- Leads water through a live copper plate and its insulator, inside an electrolyzer stack. It must keep the water off both.
- Datum: centre of the lower face, z up.
- Below, at z = 0: a live titanium plate with eight 12 mm holes in a row, 22 mm apart, centred on the datum.
- Above, at z = 13 mm: an earthed titanium plate with a round-ended gallery, 166 × 12 mm, over the same row.
- Round-ended windows: 185 × 31 mm in the copper (z = 0 to 10), 178.3 × 24.3 mm in the insulator (z = 10 to 13).
- Both sheets vary in thickness. The part must still back the titanium plate where the copper is cut away.
- One FKM O-ring, 114 × 2 mm, seals each end against flat metal.
- Deionised water, 65 l/min at 3 bar, up to 80 °C; nothing may foul it.
- Up to 320 V; creepage at least 6.3 mm.
- 200 a year.

The duct must insulate, stay clean in hot deionised water and fill the gap between two metal plates. PEEK does all three. At 200 a year it is milled from plate, which also lets its 13 mm height be faced to the measured sheets. If it were lower, the titanium plate would lack support in the copper's window.

One slot, 166 × 12 mm, covers all eight holes and matches the gallery, so the liner doesn't narrow the flow. The two titanium plates lie 13 mm apart along its walls. The live copper is nearer to earth: 3.35 mm along the insulator's underside and 3 mm up the edge of its window make a creepage of 6.35 mm, just over the 6.3 mm asked.

The walls are 6 mm thick. A ring groove 2.7 mm wide runs along the middle of each face and leaves 1.65 mm on either side. It is 1.5 mm deep, which squeezes the 2 mm cord by 25%.

Outside, the liner measures 178 × 24 mm. That leaves 0.15 mm all round in the insulator's window, so the long walls can lean on its edge when the water pushes them outward. The copper stays 3.5 mm away.

The model, in build123d:

```python
"""Water liner."""

from build123d import *

INSULATOR_T = 3
COLLECTOR_T = 10
WATER_HOLE = 12
WATER_HOLES = 8
WATER_PITCH = 22
WATER_SPAN = (WATER_HOLES - 1) * WATER_PITCH
LINER_WALL = 6
LINER_H = COLLECTOR_T + INSULATOR_T  # faced to the measured sheets, so that it backs the terminal plate in the collector's window
LINER_GROOVE_W = 2.7
LINER_GROOVE_DEPTH = 1.5


def liner(span, width):
    """The body of an insulating duct through collector and insulator, with a ring groove in each face."""
    with BuildPart() as duct:
        with BuildSketch():
            SlotCenterToCenter(span, width + 2 * LINER_WALL)
        extrude(amount=LINER_H)
        with BuildSketch(Plane.XY, Plane.XY.offset(LINER_H - LINER_GROOVE_DEPTH)):
            SlotCenterToCenter(span, width + LINER_WALL + LINER_GROOVE_W)
            SlotCenterToCenter(span, width + LINER_WALL - LINER_GROOVE_W, mode=Mode.SUBTRACT)
        extrude(amount=LINER_GROOVE_DEPTH, mode=Mode.SUBTRACT)
    return duct.part


with BuildPart() as duct:
    add(liner(WATER_SPAN, WATER_HOLE))
    with BuildSketch():
        SlotCenterToCenter(WATER_SPAN, WATER_HOLE)
    extrude(amount=LINER_H, mode=Mode.SUBTRACT)

result = duct.part
```
